Design the piece that keeps two steel rings in a toy's flywheel and gives us somewhere to balance it.

The rings form a stack 4 mm high, 37.2 to 46.4 mm in radius from the spin axis, and your piece closes its lower side. Three 2 × 11 mm screws at radius 41.8, at 0, 120 and 240°, go through it and the stack into plastic bosses with pilots 6 mm deep. Fixed parts inside reach a radius of 36.5 mm.

The wheel runs at 4,300 rpm and must be trimmed to 1.4 g·mm. We trim by hand with putty of about 2 g/cm³, from below, and it must not fly off. 60,000 a year.

The same radii as the rings, 37.2 to 46.4 mm, support them fully and stay clear of the fixed parts. At 1.5 mm thick it lets the screws reach 5.5 mm into their 6 mm pilots.

For balancing there are twelve pockets, one every 30°, so putty can go close to any light spot. Each is a slot 8 × 3 mm that goes right through, and the steel ring above forms its floor. One holds about 33 mm³, or 0.066 g, which at 41.8 mm is 2.8 g·mm, twice the permitted remainder. The outer wall of each slot carries the putty against the spin.

The pockets start 15° from the first screw, so none meets a hole. ABS is enough, since the steel is the weight. A flat ring needs only a simple two-part mould.

The model, in build123d:

```python
"""Ring retainer. A flat ring under the weights, with the pockets in which the rotor is balanced"""

from build123d import *

CLEAR_D = 2.3
RING_R = (37.2, 46.4)
RING_HOLE_R = 41.8
RETAINER_T = 1.5
TRIM_POCKETS, TRIM_POCKET = 12, (8, 3)  # each takes balancing putty for 2.8 g mm
RING_SCREWS = (0, 120, 240)

with BuildPart() as retainer:
    with BuildSketch():
        Circle(RING_R[1])
        Circle(RING_R[0], mode=Mode.SUBTRACT)
        with PolarLocations(RING_HOLE_R, len(RING_SCREWS)):
            Circle(CLEAR_D / 2, mode=Mode.SUBTRACT)
        with PolarLocations(RING_HOLE_R, TRIM_POCKETS, 180 / TRIM_POCKETS):
            SlotOverall(*TRIM_POCKET, rotation=90, mode=Mode.SUBTRACT)
    extrude(amount=RETAINER_T)

result = retainer.part
```
